- What it does: the foremost upright in each side wall of a cage that holds 178 mm foam balls.
- Datum: heights above the floor, on the part's own vertical axis.
- Foot: stands in a round pocket, 8.2 mm wide and 1.5 mm deep, in an aluminium rail that rises rearward at 29°. The pocket's floor crosses the axis at 146 mm and is parallel to the rail.
- Head: lies in a notch, 4 mm wide and 0.6 mm deep, in an aluminium bar that spans 839 to 865 mm. It may stand up to 10 mm above the bar.
- Both ends are joined for good.
- The next upright stands 53.5 mm behind; ahead, the cage's 25.4 mm square post stands 36 mm away, centre to centre.
- Load: 10 N sideways at mid-height, from balls in a sharp turn.
- Needed: two a year, as light as practical.

Balls 178 mm across can't pass a 53.5 mm pitch whatever the upright's thickness, so strength and welding decide. I take 6.35 mm round bar in 6061-T6, the same metal family as rail and rim. Counted as hinged at both ends over 693 mm, it sees 10 x 693/4/25.1 = 69 MPa at the middle, far from the heat of the welds.

The foot is sawn at 29°, so it stands flat on the pocket's floor; a square end would touch at one edge and leave a gap to fill. The 8.2 mm pocket leaves room for the oval that the slope makes of the round bar.

On its axis the rod is 725 mm long. The head ends at 871 mm, about 6 mm above the bar, which leaves a corner for the weld. Nothing needs drilling or turning.

The part in build123d (millimetres):

```python
"""Side rod A. The foot is mitred to stand in its pocket of the floor rail.

z = 0 is where the rod's axis meets the pocket's floor, 146 mm above the ground; +x points rearward.
"""

import math
from build123d import *

ROD = 6.35
MIDDLE_X = -148
HEAD_BOLT_Z = 106
SLOPE = 29
ANGLE_HOLE = 19
ROD_TOP = 871
ROD_X = -112
ROD_PITCH = 53.5
RODS = 10
ROD_POCKET = (8.2, 1.5)


def sin(a): return math.sin(math.radians(a))


def cos(a): return math.cos(math.radians(a))


def tan(a): return math.tan(math.radians(a))


def floor_z(x): return HEAD_BOLT_Z + ANGLE_HOLE / cos(SLOPE) + (x - MIDDLE_X) * tan(SLOPE)


SIDE_ROD_X = [ROD_X + ROD_PITCH * k for k in range(RODS)]


def side_rod_foot(k): return floor_z(SIDE_ROD_X[k]) - ROD_POCKET[1] / cos(SLOPE)


k = 0

with BuildPart() as rod:
    with BuildSketch(Plane.XY.offset(-ROD)):
        Circle(ROD / 2)
    extrude(amount=ROD_TOP - side_rod_foot(k) + ROD)
    split(bisect_by=Plane((0, 0, 0), z_dir=(-sin(SLOPE), 0, cos(SLOPE))))

result = rod.part
```
